Two gearmotors with overhung wheels need a common mount that floats under a robot's body on silicone balls. Datum: the mount's centre at its underside; X points to the robot's near end, heights up, mm.

- The gearmotors' inner faces are at Y = ±41, with output axes at X = 0, height 13.4. A turning shaft end, at most 7 across, sticks 8.7 inward from each face.
- Two M3 screws per gearmotor come from outside at X = -20, heights 4.65 and 22.15. Trainers change motors with only a screwdriver.
- Four balls button into 8.5 holes in 1.5 plate at (9, ±18.8) and (-9, ±21.8). They fill the 8.5 gap to the body's plate above.
- Four M2.5 standoffs rise from (17.8, ±34) and (-15.2, ±30.8) and pull up with 21 N in all.
- A wheel can carry 5.2 N, at Y = ±75.25.
- The deck's underside is at height 31.5.
- 3,000 a year.

Two upright faces 82 mm apart and a floor for the balls make a U, so one blank with two bends does it. The balls' grooves ask for 1.5 mm sheet. I take 5052-H32 with a 1.5 mm inside radius and a relief at each end of the bends.

The floor bends most at the balls' holes, which leave 21 mm of metal. A wheel and the standoffs put 5.2 x 55 + 10.5 x 12 = 412 N·mm on it, or 52 MPa.

The shaft slot is 8 mm wide, so the turning end passes freely. The flanges are 25.2 mm high to hold the upper motor screws.

The motor holes are tapped, three turns of M3 in the sheet, so no nut is needed. They are drilled in a jig after bending, because the lower thread starts only 0.15 mm above the bend and would distort if cut in the flat. The screw positions leave just 1 mm of metal to the flange's inner edge.

The part in CadQuery (millimetres):

```python
"""Carrier."""

import cadquery as cq

SHEET = 1.5
AXLE_H = 13.4
M25_HOLE = 2.7
M3 = 3
SIDES = (-1, 1)
MODULE_POSTS = [(17.8, 34), (-15.2, 30.8)]
MODULE_BALLS = [(9, 18.8), (-9, 21.8)]
BALL_HOLE = 8.5
CARRIER_L, CARRIER_W, FLANGE_H, FLANGE_CHAMFER = 45, 82, 25.2, 9
BEND_R = 1.5  # one thickness, the least for 5052
BEND_RELIEF = 1.2
NOTCH_W, OUTER_NOTCH, INNER_NOTCH = 49.6, 3.5, 5
FLOOR_SLOT, FLOOR_SLOT_Y = (18, 3), 8.5
SHAFT_WINDOW, PIP_WINDOW, PIP_WINDOW_X = (16, 8), (15, 6), -12.5
FIX_AT = (20, 8.75)


def both(*points):
    """The points and their images across the X axis."""
    return [(x, s * y) for x, y in points for s in SIDES]


def closed(half):
    """A closed outline from its half on +Y, which runs toward -X."""
    return half + [(x, -y) for x, y in reversed(half)]


def module_outline(width):
    """Plan of the carrier's floor, notched at both ends."""
    x, y = CARRIER_L / 2, NOTCH_W / 2
    return closed([(x - OUTER_NOTCH, y - OUTER_NOTCH), (x, y), (x, width / 2), (-x, width / 2), (-x, y), (INNER_NOTCH - x, y - INNER_NOTCH)])


def carrier_floor(width):
    x, y = CARRIER_L / 2 + 1, NOTCH_W / 2 + 0.1
    return (
        cq.Workplane("XY")
        .polyline(module_outline(width))
        .close()
        .extrude(SHEET)
        .edges("|Z")
        .edges(cq.selectors.BoxSelector((-x, -y, -1), (x, y, SHEET + 1)))
        .fillet(2)
        .pushPoints(both(*MODULE_BALLS))
        .circle(BALL_HOLE / 2)
        .pushPoints(both(*MODULE_POSTS))
        .circle(M25_HOLE / 2)
        .pushPoints(both((0, FLOOR_SLOT_Y)))
        .slot2D(*FLOOR_SLOT)
        .cutBlind(SHEET)
    )


MOTOR_TAPS = [(-FIX_AT[0], AXLE_H + s * FIX_AT[1]) for s in SIDES]


def carrier_flange(y):
    """A flange above its bend, with its +Y face at y."""
    x, foot = CARRIER_L / 2, BEND_R + SHEET
    return (
        cq.Workplane("XZ", origin=(0, y, 0))
        .polyline([(-x, foot), (x, foot), (x, FLANGE_H - FLANGE_CHAMFER), (x - FLANGE_CHAMFER, FLANGE_H), (-x, FLANGE_H)])
        .close()
        .extrude(SHEET)
        .edges("|Y")
        .edges("not <Z")
        .fillet(1.5)
        .pushPoints([(0, AXLE_H)])
        .slot2D(*SHAFT_WINDOW, angle=90)
        .pushPoints([(PIP_WINDOW_X, AXLE_H)])
        .slot2D(*PIP_WINDOW, angle=90)
        .pushPoints(MOTOR_TAPS)
        .circle(M3 / 2)
        .cutBlind(SHEET)
    )


def carrier_bend():
    """The bend on +Y about its own axis, with a V-shaped relief in each end."""
    heel, x = BEND_R + SHEET, CARRIER_L / 2
    quarter = cq.Workplane("XY", origin=(0, 0, -heel)).box(2 * x, heel, heel, centered=(True, False, False))
    bend = cq.Workplane("YZ").circle(heel).circle(BEND_R).extrude(x, both=True).intersect(quarter)
    for s in SIDES:
        notches = [
            cq.Wire.makePolygon(
                [cq.Vector(s * x, r, 0), cq.Vector(s * (x - BEND_RELIEF), r / 2, -r / 2), cq.Vector(s * x, 0, -r)],
                close=True,
            )
            for r in (BEND_R / 2, 2 * heel)
        ]
        bend = bend.cut(cq.Workplane(obj=cq.Solid.makeLoft(notches, True)))
    return bend


heel = BEND_R + SHEET
flat = CARRIER_W / 2 - heel
carrier = carrier_floor(2 * flat)
bend = carrier_bend().translate((0, flat, heel))
for turn in (0, 180):
    carrier = carrier.union(bend.rotate((0, 0, 0), (0, 0, 1), turn))
for y in (CARRIER_W / 2, SHEET - CARRIER_W / 2):
    carrier = carrier.union(carrier_flange(y))

result = carrier
```
